In a servo motor's stator, two coils share each slot and may belong to different phases, with up to 400 V between them. This part keeps them apart and keeps wire out of the rotor's gap.

Radii are from the motor's axis, widths across the slot's centreline:
- slot mouth 2.2 wide, up to radius 15.7; behind it the slot opens to 4.7 at radius 16.1;
- two paper flaps leave a lane of 1.2 from radius 16.6 to 20.6;
- the coils leave a lane of 1.6 out to radius 24.7;
- the steel stack is 48 long, the coils project 4 to 6 at each end, and a circuit board lies 7.5 beyond one end.

It goes in endwise after winding and is then varnished in place. The winding may reach 155 °C. 360,000 are needed a year.

One T section does both jobs. The head is 3 wide behind a mouth of 2.2, so it can't fall towards the rotor, and it shuts the slot along its whole length. The web is 1.1 thick, stands in the lane between the paper flaps and runs out to radius 24.6, which leaves a slit of only about 0.15 there for the varnish to fill.

The part is 58 long. It stands 5 beyond the stack at each end, where the coils bulge towards each other, and stays 2.5 short of the circuit board.

PPS with 40 % glass softens above about 90 °C and has lost half its stiffness or more at 155 °C, but what is left is plenty for a strip that carries almost no load, and it flows well enough to fill a thin strip from one end. Moulding suits a profile with a head only 0.8 thick at this volume. The head has 0.05 of play against tooth tips and flaps, and the varnish takes that up. The web, 1.1 thick in a lane of 1.2, has 0.05 a side as well, so that the part slides in by hand. A web of 1.2 would have none: it would rub on both flaps and could jam or drag the paper along.

The part in OpenSCAD (millimetres):

```openscad
// Phase separator. A slot wedge of T section: its head shuts the slot's mouth behind the tips, its web stands in the lane that the winding needle leaves between two coils.

$fn = 96;

SHEET = 0.5;
SHEETS = 96;
TEETH = 12;
SLOT_FLOOR = 24.3;
TIP_ROOT = 16.2;
TIP_EDGE = 15.7;
SLOT_MOUTH = 2.2;
LINER_T = 0.2;
WEDGE_W = 3;
WEDGE_OUT = 5;
WEDGE_PLAY = 0.05;
NEEDLE_LANE = 1.6;
STACK_L = SHEET * SHEETS;
COIL_OUT = SLOT_FLOOR - LINER_T;

SLOT_ANGLE = 180 / TEETH;

// How far along the slot, which lies along +x, the edge of a lane down its middle reaches that depth of a tooth's frame.
function lane_edge(depth, lane = NEEDLE_LANE) =
    depth / cos(SLOT_ANGLE) - lane / 2 * tan(SLOT_ANGLE);

function both_sides(lower) =
    concat(lower, [for (i = [len(lower) - 1 : -1 : 0]) [lower[i][0], -lower[i][1]]]);

FLAP_GAP = NEEDLE_LANE - 2 * LINER_T;
WEB_T = FLAP_GAP - 2 * WEDGE_PLAY;  // slides in between the paper flaps
FLAP_ROOT = lane_edge(TIP_ROOT, FLAP_GAP);
WEDGE_END = lane_edge(COIL_OUT) - 0.15;

head = [
    [TIP_EDGE + WEDGE_PLAY, -SLOT_MOUTH / 2],
    [TIP_EDGE + 0.2, -WEDGE_W / 2],
    [FLAP_ROOT - 0.3, -WEDGE_W / 2],
    [FLAP_ROOT - WEDGE_PLAY, -WEB_T / 2]
];

module wedge() {
    translate([0, 0, -WEDGE_OUT])
        linear_extrude(height = STACK_L + 2 * WEDGE_OUT)
            polygon(both_sides(concat(head, [[WEDGE_END, -WEB_T / 2]])));
}

wedge();
```
